We need 40 shafts a year for the belt axes of a gantry robot. Each carries a toothed pulley between two bearings and is turned by a motor coupling.

All positions are along the shaft from the belt's middle, positive toward the motor.
- Far bearing: bore 10 mm, from -30 to -22; it floats in its seat.
- Near bearing: bore 10 mm, 9 wide, starting at 42; it locates the shaft.
- Pulley: bore 12 mm with a 4 mm keyway, from -12.5 to 21.5, with a set screw over the key at 17.
- Coupling: a 10 mm clamp bore that begins at 59 and is 13.5 deep.

The shaft goes in from the motor side, with key and near bearing already on it, through a pulley that is waiting in its pocket. The motor gives up to 4.5 N m, at 320 rpm, in both directions. The belt pulls sideways with up to 350 N.

The order of assembly sets the shape. Everything that enters first must pass the pulley's 12 mm bore, so the shaft is 11.98 mm thick in the middle, from -22 to 37, and steps down to 10 mm at both ends. The shoulder at -22 places the far bearing. For the near one, a plain step down from 11.98 mm would be too low: it would stand 0.99 mm high, and the edge of a 10 x 30 x 9 bearing may be rounded by up to 1 mm. So a collar of 15 mm diameter, from 37 to 42, places that bearing with a shoulder 2.5 mm high; it stays behind the pulley. The motor end stops at 72, 0.5 mm short of the coupling's floor.

I turn it from C45 from both ends and grind all diameters but the collar's. The journals are 10.005 mm, a light press that doesn't use up the bearings' play. The coupling's seat can't have that size too: it would be 0.005 mm over the 10 mm clamp bore that must slide onto it. So the stretch from 52 to 72 is ground to 9.99 mm.

At 10 mm, 4.5 N m gives 16 x 4,500 / (π x 10³) = 23 MPa in shear. The belt bends the shaft with 350 x 26 x 46.5 / 72.5 = 5.8 N m, or 34 MPa on the full 12 mm; even doubled at the keyway, that is far under the 250 MPa or so that C45 stands in bending that reverses with every turn.

The keyway runs from 0 to 20, so the set screw at 17 presses on the 4 x 4 x 20 key.

The model, in FreeCAD:

```python
"""Drive shaft."""

import FreeCAD as App
import Part
from FreeCAD import Vector

LEAD_IN = 0.5
SLIP = 0.02
JOURNAL_PRESS = 0.005
BEARING_Y = (-30, 42)
BEARING_6000 = (10, 15.1, 26, 8)
SHAFT_D, SHAFT_END, KEY, KEY_Y = 12, 72, (4, 20), 10  # DIN 6885 key
SHAFT_COLLAR = (15, 5)  # diameter, width; the near bearing sits against it
COUPLING_SEAT = (9.99, 52)  # diameter, start; the clamp bore slides on

JOURNAL = BEARING_6000[0] + JOURNAL_PRESS
SHAFT_STEPS = [(JOURNAL, BEARING_Y[0]), (SHAFT_D - SLIP, BEARING_Y[0] + BEARING_6000[3]), (SHAFT_COLLAR[0], BEARING_Y[1] - SHAFT_COLLAR[1]),
               (JOURNAL, BEARING_Y[1]), COUPLING_SEAT, (0, SHAFT_END)]
KEY_FLOOR = SHAFT_D / 2 - 2.5

steps = [Part.makeCylinder(d / 2, end - start, Vector(0, 0, start))
         for (d, start), (_, end) in zip(SHAFT_STEPS, SHAFT_STEPS[1:])]
shaft = steps[0].multiFuse(steps[1:]).removeSplitter()
ends = [e for e in shaft.Edges
        if isinstance(e.Curve, Part.Circle)
        and min(abs(e.CenterOfMass.z - z) for z in (BEARING_Y[0], SHAFT_END)) < 1e-4]
shaft = shaft.makeChamfer(LEAD_IN, ends)

# Keyway, with round ends along the shaft
r = KEY[0] / 2
low, high = KEY_Y - KEY[1] / 2, KEY_Y + KEY[1] / 2
a = Vector(KEY_FLOOR, -r, low + r)
b = Vector(KEY_FLOOR, -r, high - r)
c = Vector(KEY_FLOOR, r, high - r)
d = Vector(KEY_FLOOR, r, low + r)
slot = Part.Wire([
    Part.LineSegment(a, b).toShape(),
    Part.Arc(b, Vector(KEY_FLOOR, 0, high), c).toShape(),
    Part.LineSegment(c, d).toShape(),
    Part.Arc(d, Vector(KEY_FLOOR, 0, low), a).toShape(),
])
keyway = Part.Face(slot).extrude(Vector(KEY[0], 0, 0))

result = shaft.cut(keyway)
Part.show(result)
```
